Nobody should reach under a robotic mower while it has power. The owner pulls this key from the console first, and the battery is then cut off. The switch is a reed switch on a board 4.5 mm below the console's face, so no hole is wanted there; an 8 x 3 mm disc magnet in the key closes it.

The key drops into a round socket, 14 mm bore and 4 mm deep, standing on the console's face. Take that face as z 0 and the socket's axis as centre. A lid shuts over it, with its underside at about z 30.5. The key must not shake out while the mower drives over roots, and must lift out with two wet fingers once the lid is open. It should be easy to see. Rain and sunlight reach it. Quantity: 30,000 a year.

The magnet has to lie as near the reed as possible, so it sits in a pocket 3 mm deep in the key's underside, directly on the console, and is glued there.

The foot is 13.7 mm across, which leaves 0.15 mm all round in the socket. No latch is needed: the key is 29 mm tall, so under the shut lid it can rise only about 1.5 mm, and the socket is 4 mm deep. With the lid open it simply lifts out.

Above the foot, from z 10, the key becomes a flat grip 12.6 mm wide and 3 mm thick, which two wet fingers can hold.

It is moulded in red ASA, which keeps its colour in sunlight. The gate would leave a small stub on a close-fitting round, so it stands on a flat 0.6 mm deep, where the stub can't rub in the socket. A hollow over the magnet keeps the foot from becoming a thick lump.

CAD program (build123d, mm):

```python
"""Safety key. A plug with a magnet, which closes the reed switch of the main switch: without it the battery is off. It lies in its socket, and reaches up to the shut lid, which keeps it there."""

import math
from build123d import *

SAFETY_D = 13.7
SAFETY_H = 29
GATE_FLAT = 0.6


def slope(angle):
    return math.tan(math.radians(angle))


def oblong(w, h, r=0, x=0, y=0):
    return [(x + i * w / 2, y + j * h / 2, r) for i, j in ((1, -1), (1, 1), (-1, 1), (-1, -1))]


def corner(points, k):
    """The directions into and out of a corner, the angle between them, and the way outward."""
    before, at, after = (Vector(*points[i % len(points)][:2]) for i in (k - 1, k, k + 1))
    a, b = (at - before).normalized(), (after - at).normalized()
    return a, b, math.atan2(a.cross(b).Z, a.dot(b)), Vector(a.Y + b.Y, -a.X - b.X).normalized()


def grown(points, grow):
    """Corners (x, y, radius), anticlockwise, moved outward by grow."""
    moved = []
    for k, (x, y, *r) in enumerate(points):
        _, _, turn, out = corner(points, k)
        reach = grow / math.cos(turn / 2)
        moved.append((x + out.X * reach, y + out.Y * reach, max(r[0] + math.copysign(1, turn) * grow, 0.3) if any(r) else 0))
    return moved


def outline(points, z=0, grow=0):
    """A closed wire through such corners."""
    bends, edges = [], []
    for k, (x, y, r) in enumerate(grown(points, grow)):
        a, b, turn, out = corner(points, k)
        tip, run = Vector(x, y, z), r * abs(math.tan(turn / 2))
        bends.append((tip - a * run, tip - out * math.copysign(r / math.cos(turn / 2) - r, turn), tip + b * run, r))
    for k, (start, middle, end, r) in enumerate(bends):
        edges += [Edge.make_three_point_arc(start, middle, end)] if r else []
        edges.append(Edge.make_line(end, bends[(k + 1) % len(bends)][0]))
    return Wire(edges)


def eased(solid, z, r):
    """Rounds the edges that lie at height z."""
    return solid.fillet(r, solid.edges().filter_by_position(Axis.Z, z - 0.01, z + 0.01)) if r else solid


def prism(points, z0, z1, draft=1, grow=0, edge=0):
    """An outline drawn from its root at z0 to z1; it narrows by the draft, and its far edge may be rounded."""
    if not draft:
        return eased(Solid.extrude(Face(outline(points, z0, grow)), (0, 0, z1 - z0)), z1, edge)
    return eased(Solid.make_loft([outline(points, z0, grow), outline(points, z1, grow - abs(z1 - z0) * slope(draft))], True), z1, edge)


def post(d, z0, z1, at=(0, 0), draft=0.6):
    """A boss or core pin of diameter d at its root z0."""
    base = Plane((at[0], at[1], z0), x_dir=(1, 0, 0), z_dir=(0, 0, z1 - z0))
    return Solid.make_cone(d / 2, d / 2 - abs(z1 - z0) * slope(draft), abs(z1 - z0), base) if draft else Solid.make_cylinder(d / 2, abs(z1 - z0), base)


def pin(d, z0, z1, at=(0, 0)):
    return post(d, z0, z1, at, 0)


flat = oblong(SAFETY_D, 2, 0, 0, SAFETY_D / 2 - GATE_FLAT + 1)
with BuildPart() as key:
    add([pin(SAFETY_D, 0, 3), post(SAFETY_D, 3, 10, draft=1), prism(oblong(12.6, 3, 1), 10, SAFETY_H, 1, edge=0.6)])
    add([pin(8.1, 0, 3), post(7.2, 3, 7.5), prism(flat, 0, 3, 0), prism(flat, 3, 10, -1)], mode=Mode.SUBTRACT)

result = key.part
```
